A cantilever beam presses sheet onto a shear's table through a crank that turns in it. In mm from the arm's pivot (x along the cut, y back, z up), it hangs under a plate at z=81 by an M16 bolt at (14, -39.5) and 10 mm dowels at (-12, -39.5) and (56, -39.5), and must stop the pivot shaft's nose, 35.6 mm across flats and centred on the axis, from turning. The crank's bush, 28 mm outside and 40 long, sits at x=631, z=23 and passes 1,300 N upwards; a 12 mm pressure bar slides up and down just behind y=-22, guided by two shoulder screws (M6, 8 mm shoulder) at x=208 and 830, z=-23. The table lies at z=-47, and folded sheet 6 mm thick must pass under.

Hung at one end, the beam bends most towards its root. At x=164 it is 60.5 mm high and 35 mm thick, so the stress is 1,300 × 467 / 21,350 = 28 MPa. Ductile iron carries that easily and survives a knock from a sheet.

Sand casting lets the depth follow the job: a tall head under the plate, a slim middle and a thicker pad at the crank. The pad brings the thickness to 42 mm, enough to hold the 40 mm bush.

The underside is at z=-38.5, 8.5 mm above the table. A 36 mm slot, open at the pivot end, straddles the shaft's flats with 0.2 mm each side. It stops the shaft turning without fixing the beam's position, which the dowels do.

The back is milled flat at y=-22 for the pressure bar to slide on. Each shoulder screw's shoulder is sunk 3.6 mm into it.

The part in CadQuery (millimetres):

```python
"""Hold-down beam."""

import cadquery as cq

DRAFT = 1.2  # on all castings
STOCK = 3  # on cast faces that are machined
NOSE_AF = 36
BRIDGE_Z = 81
BRIDGE_BOLTS = [(-16, 74), (44, 74), (14, -39.5)]
BRIDGE_DOWELS = [(14, 74), (-12, -39.5), (56, -39.5)]
DOWEL_HOLE, DOWEL_TIGHT = 18, 0.03  # the hole that keeps a dowel is reamed under size
BEAM_FRONT, BEAM_BACK, PAD_FACE, BEAM_SOLE, FORK_END = -57, -22, -64, -38.5, 41
ECCENTRIC = (631, 23)
LINER_D = 28
KEEPERS, KEEPER_SEAT = [(208, -23), (830, -23)], 3.6  # ISO 7379 8 x 16 shoulder screws guide the bar and keep it from the blade
PITCH = {6: 1, 8: 1.25, 10: 1.5, 12: 1.75, 16: 2}


def side(y):
    """The plane at y, drawn on in x and z; it faces the front."""
    return cq.Workplane("XZ", origin=(0, y, 0))


def rounded(corners):
    """A face through corners (u, v) or (u, v, radius)."""
    points = [c[:2] for c in corners]
    sketch = cq.Sketch().polygon(points + points[:1])
    for c in corners:
        if len(c) > 2:
            sketch = sketch.reset().vertices(cq.selectors.NearestToPointSelector((*c[:2], 0))).fillet(c[2])
    return sketch.reset()


def block(x, y, z):
    return cq.Workplane("XY", origin=(x[0], y[0], z[0])).box(x[1] - x[0], y[1] - y[0], z[1] - z[0], centered=False)


def tapped(d, depth, drilled):
    """A tapped hole down from z = 0, with the tap drill's hole and point under it."""
    core = round(d - PITCH[d], 1) / 2
    return (
        cq.Workplane("XZ")
        .polyline([(0, 1), (d / 2, 1), (d / 2, -depth), (core, -depth), (core, -drilled), (0, -drilled - 0.6 * core)])
        .close()
        .revolve(360, (0, 0, 0), (0, 1, 0))
    )


BEAM_START, KEEPER_TAP, KEEPER_DRILLED = -28, 14, (36, 18)  # the first hole comes out at the front
FORK = [(-60, -NOSE_AF / 2), (FORK_END + NOSE_AF / 2, -NOSE_AF / 2, 17.5), (FORK_END + NOSE_AF / 2, NOSE_AF / 2, 17.5), (-60, NOSE_AF / 2)]


def beam_casting():
    parting, top, x = side(BEAM_BACK + STOCK), BRIDGE_Z + STOCK, ECCENTRIC[0]
    outline = [(BEAM_START, BEAM_SOLE), (874, BEAM_SOLE, 5), (840, 19, 8), (x + 90, 32, 8), (x + 83, 49, 8), (x - 64, 49, 8), (x - 77, 31, 8), (300, 20, 500), (164, 22, 30), (97, top), (BEAM_START, top)]
    pad = [(x - 86, BEAM_SOLE + 2, 5), (x + 86, BEAM_SOLE + 2, 5), (x + 46, 47, 8), (x - 46, 47, 8)]
    casting = parting.placeSketch(rounded(outline)).extrude(BEAM_BACK + STOCK - BEAM_FRONT, taper=DRAFT)
    casting = casting.union(
        side(BEAM_FRONT).placeSketch(rounded(pad)).extrude(BEAM_FRONT - PAD_FACE + STOCK, taper=DRAFT)
    )
    corner = (
        cq.Workplane("XY", origin=(0, 0, -50))
        .polyline([(BEAM_START, BEAM_FRONT + 8), (BEAM_START, BEAM_FRONT), (BEAM_START + 8, BEAM_FRONT)])
        .close()
        .extrude(150)
    )
    return casting.cut(corner)


beam = beam_casting().intersect(block((-50, 900), (PAD_FACE, BEAM_BACK), (-50, BRIDGE_Z)))
beam = beam.cut(side(0).placeSketch(rounded(FORK)).extrude(80))
for (x, z), drilled in zip(KEEPERS, KEEPER_DRILLED):
    beam = beam.cut(side(BEAM_BACK).center(x, z).circle(10 / 2).extrude(KEEPER_SEAT))
    beam = beam.cut(
        tapped(6, KEEPER_TAP, drilled)
        .rotate((0, 0, 0), (1, 0, 0), -90)
        .translate((x, BEAM_BACK - KEEPER_SEAT, z))
    )
beam = beam.cut(side(0).center(*ECCENTRIC).circle(LINER_D / 2).extrude(80))
beam = beam.cut(tapped(16, 30, 35).translate((*BRIDGE_BOLTS[2], BRIDGE_Z)))
# Reamed for one half of a 10 x 30 dowel
beam = beam.cut(
    cq.Workplane("XY", origin=(0, 0, BRIDGE_Z))
    .pushPoints(BRIDGE_DOWELS[1:])
    .circle((10 - DOWEL_TIGHT) / 2)
    .extrude(-DOWEL_HOLE)
)

result = beam
```
